- Carries the top ring of a propeller guard on the turning spindle below it. It is unscrewed by hand each time a propeller is changed.
- Datum: the ring's top face, on the rotor's axis.
- Ring: 21 mm outside, threaded M12 x 1 right through, 6.1 mm thick.
- Bearing 684 (4 x 9 x 4 mm): its outer ring belongs to this part, with its lower face 8 mm below the datum.
- Spindle: a 4 mm journal that ends 3.5 mm below the datum and turns at up to 13,000 rpm.
- Load: up to 50 N pressed down on the guard, passed into the bearing's outer ring.
- Nothing limits the part above the ring.
- Dust and dripping water from above.
- 240 a year.

At 13,000 rpm the bearing must run true to the thread that places it. I turn the cap from 6061 bar and cut thread and bearing seat in one chucking.

- The bearing is pressed into a 9 N7 seat, 4 mm deep, open at the bottom. It stops on a shoulder with a 7.6 mm bore, which touches only the outer ring and takes the 50 N.
- The bore goes on 4 mm above the bearing and ends blind, so the spindle's tip turns free, and drips from above meet a closed roof 1.6 mm thick.
- Round the bearing about 0.9 mm of metal remains under the thread; the ring supports its upper half.
- A brim 20 mm across and 1.6 mm thick seats on the guard ring and gives the fingers a hold. A relief 1.5 mm wide under it lets the thread run out, so the brim seats flat. A smooth rim this thin would slip in wet fingers, so it has a straight knurl of 0.8 mm pitch, 0.25 mm deep.
- Nothing would lock a plain thread. Vibration could unscrew the cap, and so could the bearing's drag where the rotor turns anticlockwise, seen from above; the guard would then come off its spindle over a turning propeller. So the thread has a nylon locking patch, 3 to 6 mm above the cap's mouth and light enough to turn by hand. It is fused on hot, after anodising and before the bearing is pressed in. It wears with each propeller change: a cap that screws in without drag must be replaced.
- Anodising protects it from mine water.

CAD program (CadQuery, mm):

```python
"""Crown cap."""

import cadquery as cq

CROWN_Z1 = 208.6
CROWN_CAP_D, CROWN_CAP_BRIM, CROWN_CAP_Z = 20, 1.6, 200.6
CROWN_THREAD_D = 12  # with a nylon locking patch, 3 to 6 above the mouth
CROWN_RELIEF_D = 10.6
CROWN_BEARING, CROWN_SHOULDER_D = (4, 9, 4), 7.6  # bearing 684, by which the crown stands on the rotor
RELIEF_W = 1.5
KNURLS, KNURL_DEPTH = 78, 0.25  # straight grooves round the brim, 0.8 apart


def crown_cap_profile():
    """Outside and bore, from the mouth."""
    (_, outer, width), thread, brim, seat = CROWN_BEARING, CROWN_THREAD_D / 2, CROWN_CAP_D / 2, CROWN_Z1 - CROWN_CAP_Z
    fit, shoulder, relief = outer / 2 - 0.006, CROWN_SHOULDER_D / 2, CROWN_RELIEF_D / 2
    return ([(thread - 0.6, 0), (thread, 0.6), (thread, seat - RELIEF_W), (relief, seat - RELIEF_W), (relief, seat),
             (brim - 0.3, seat), (brim, seat + 0.3), (brim, seat + CROWN_CAP_BRIM)],
            [(fit + 0.3, 0), (fit, 0.3), (fit, width), (shoulder, width), (shoulder, width + 4)])


def make_crown_cap():
    """Screwed in by its knurled brim; its bearing, in a seat 9 N7, carries the guard's ring on the spindle.
    z runs up from the cap's mouth, 8 mm below the ring's top face."""
    outside, bore = crown_cap_profile()
    top = outside[-1][1]
    seat = top - CROWN_CAP_BRIM
    cap = (
        cq.Workplane("XZ")
        .polyline([*outside, (0, top), (0, bore[-1][1]), *reversed(bore)])
        .close()
        .revolve(360, (0, 0, 0), (0, 1, 0))
    )
    knurls = (
        cq.Workplane("XY", origin=(0, 0, seat))
        .polarArray(CROWN_CAP_D / 2, 180 / KNURLS, 360, KNURLS)
        .polygon(4, 2 * KNURL_DEPTH)  # one corner points inward and cuts the groove
        .extrude(CROWN_CAP_BRIM)
    )
    return cap.cut(knurls)


result = make_crown_cap()
```
